- A rocking seat between a leg drive's yoke and the steel cradle of a thigh cuff. The cradle must break away if the leg cramps.
- Datum: rocking axis, across the yoke.
- Yoke: 45 mm wide, flat top 7 mm above the axis. A 6 mm shoulder screw enters each side on the axis. Rocking is ±30°, with a stop at each end.
- Cradle: 2 mm steel, 70 mm long, underside 30 mm above the axis. It is flat for 34 mm across, then curves up at 70 mm radius. It has 6.5 mm holes at 25 mm each way along its length.
- Pot magnet: 32 x 6 mm, M6 stud, nut below.
- Inductive switch: 32 x 20 x 8 mm, range 8 mm, must sense the cradle.
- Two 25 mm safety straps, 74 mm each side of the middle, loop through the seat.
- Loads: 440 N push, 180 N pull on the magnet. Once it lets go, the straps catch the knee and pull up to 400 N each, as the drive's brake holds 800 N.
- 300 a year.

So many shapes meet here that milling each seat would be slow, and the switch has to sense steel through the wall, which rules out a metal seat. I mould it in PA6-GF30.

The top is a trough that fits the cradle, with a wall of 7 mm. Two pegs, 6 mm across and 2 mm high, locate the cradle sideways but let it lift straight off. The magnet sits flush in a pocket with a 3 mm floor for its stud. Each wing has a shallow recess underneath, and the switch is glued to the flat in one of them, 5 mm from the steel. A switch with a range of 8 mm surely senses steel at up to about 6.5 mm.

Two cheeks straddle the yoke. Each bears up to 400 N on a 6 mm screw through about 4.4 mm of wall, or 15 MPa. The floor's ends are bevelled at 30°, so they land flat on the yoke and serve as the stops.

Ears at the rim have 27 mm slots for the straps. Pocket, slots, recesses and cheeks are drafted, so the part leaves the mould once the side cores for the two screw holes are drawn.

The straps set the thickness of floor, wings and ears. Each pulls 400 N on the outer bar of its ear, 53 mm outside the cheek, and so bends the floor with 21 N m and the wing at the switch with 14 N m. Over the seat's 70 mm that makes about 45 MPa in the 7 mm floor, with its bevelled ends counted, and about 50 MPa in the 5 mm at the switch. Moist PA6-GF30 breaks at about 110 MPa, and a 4 mm floor would reach about 120 MPa. Walls of 7 mm set slowly and can form voids, so the mould is gated at the floor and the pressure held long. At 300 a year the slow cycle matters little.

The model, in CadQuery:

```python
"""Cuff seat. A saddle for the cradle. It rocks astride the yoke, about its origin, until a bevelled edge lies on the yoke's top."""

import math
import cadquery as cq

SHEET = 2
CLEAR = {3: 3.4, 4: 4.5, 5: 5.5, 6: 6.6, 8: 9, 10: 11}
WEB_T = 2
WEB_LIGHT = 25
TURN_BACK = 9
YOKE = (136, 45, 20)
SEAT_PIVOT, SEAT_H, SEAT_T, SEAT_RIM, SEAT_RANGE, SEAT_HOLE = 13, 30, 7, 13, 30, 6.1  # the straps' pull sets SEAT_T
MAGNET_D, MAGNET_T, MAGNET_WEB, PEG_D, PEG_X = 32, 6, 3, 6, 25
CUFF_W = 146
CUFF_H = 150
CUFF_L = 70
CUFF_R = 56
CRADLE_FLAT = CUFF_W / 2 - CUFF_R
CRADLE_R = 70
CHECK_Y = (CUFF_W + WEB_T) / 2
SWITCH = (32, 20, 8)
SWITCH_ANGLE, SWITCH_WALL = 20, 5  # the wall is what lies between switch and steel


def polar(r, degrees, about=(0, 0)):
    return about[0] + r * math.cos(math.radians(degrees)), about[1] + r * math.sin(math.radians(degrees))


def along_x(*corners):
    """Extrudes a (y, z) section over the cuff's length."""
    return cq.Workplane("YZ").polyline(corners).close().extrude(CUFF_L / 2, both=True)


def along_y(half, *corners):
    """Extrudes an (x, z) section by `half` each way."""
    return cq.Workplane("XZ").polyline(corners).close().extrude(half, both=True)


def turned(*corners):
    """Revolves a (radius, z) profile."""
    return cq.Workplane("XZ").polyline(corners).close().revolve(360, (0, 0, 0), (0, 1, 0))


def cradle(out):
    """The cradle's underside, grown by `out`."""
    return (
        cq.Workplane("XY", origin=(0, 0, SEAT_H - out))
        .box(CUFF_L, 2 * (CRADLE_FLAT + CRADLE_R + out), CUFF_H, centered=(True, True, False))
        .edges("|X and <Z")
        .fillet(CRADLE_R + out)
    )


def switch_recess():
    """A recess under a wing of the saddle: a flat for the switch, and sides drafted downward."""
    flat, half = polar(CRADLE_R + SWITCH_WALL, SWITCH_ANGLE - 90, (CRADLE_FLAT, SEAT_H + CRADLE_R)), SWITCH[1] / 2 + 1
    (y0, z0), (y1, z1) = polar(-half, SWITCH_ANGLE, flat), polar(half, SWITCH_ANGLE, flat)
    return along_x((y0, z0), (y1, z1), (y1 + 1, 0), (y0 - 1, 0)).edges("|X").edges("not <Z").fillet(0.6)


x, gap, top, floor = CUFF_L / 2, YOKE[1] / 2 + 0.1, SEAT_H + SEAT_RIM, SEAT_H - MAGNET_T
keel, r = (0, (YOKE[2] - SEAT_PIVOT) / math.cos(math.radians(SEAT_RANGE))), MAGNET_D / 2 + 0.25
ear, slot = CHECK_Y + TURN_BACK - WEB_T / 2, WEB_LIGHT / 2 + 1
rim = cq.Plane(origin=(0, 0, top), xDir=(1, 0, 0), normal=(0, 0, -1))

boss = (
    turned((0, floor - MAGNET_WEB), (r + 3, floor - MAGNET_WEB), (r + 3.5, SEAT_H), (0, SEAT_H))
    .faces("<Z")
    .edges()
    .fillet(1)
)
cheek = along_x((gap + 0.5, -10), (gap + 4.7, -10), (gap + 5.2, SEAT_H), (gap, SEAT_H))
profile = (
    along_y(CUFF_W, (0, -13), (x - 0.5, SEAT_H - SEAT_T - 1), (x, top), (-x, top), (0.5 - x, SEAT_H - SEAT_T - 1))
    .edges("|Y and <Z")
    .fillet(9)
)
ears = (
    cq.Workplane(rim)
    .placeSketch(cq.Sketch().rect(2 * (slot + 7), 2 * ear).vertices().fillet(4))
    .extrude(SEAT_T, taper=1)
)
# slots for the check straps
slots = (
    cq.Workplane(rim)
    .pushPoints([(0, 1 - CHECK_Y), (0, CHECK_Y - 1)])
    .placeSketch(cq.Sketch().rect(2 * slot, 4).vertices().fillet(0.8))
    .extrude(SEAT_T, taper=-1)
)
recess = switch_recess()
yoke_room = along_y(gap, keel, polar(CUFF_L, 180 - SEAT_RANGE, keel), (0, -CUFF_L), polar(CUFF_L, SEAT_RANGE, keel))

saddle = (
    cradle(SEAT_T)
    .union(boss)
    .union(cheek)
    .union(cheek.mirror("XZ"))
    .intersect(profile)
    .union(ears)
    .cut(slots)
    .cut(recess)
    .cut(recess.mirror("XZ"))
    .cut(yoke_room)
    .cut(cradle(0))
    .cut(turned((0, floor), (r, floor), (r + 0.2, SEAT_H), (0, SEAT_H)))
    .cut(cq.Workplane("XZ").circle(SEAT_HOLE / 2).extrude(YOKE[1], both=True))
    .cut(cq.Workplane("XY").circle(CLEAR[6] / 2).extrude(SEAT_H))
    .union(
        cq.Workplane("XY", origin=(0, 0, SEAT_H))
        .pushPoints([(-PEG_X, 0), (PEG_X, 0)])
        .circle(PEG_D / 2)
        .extrude(SHEET)
    )
)

result = saddle
```
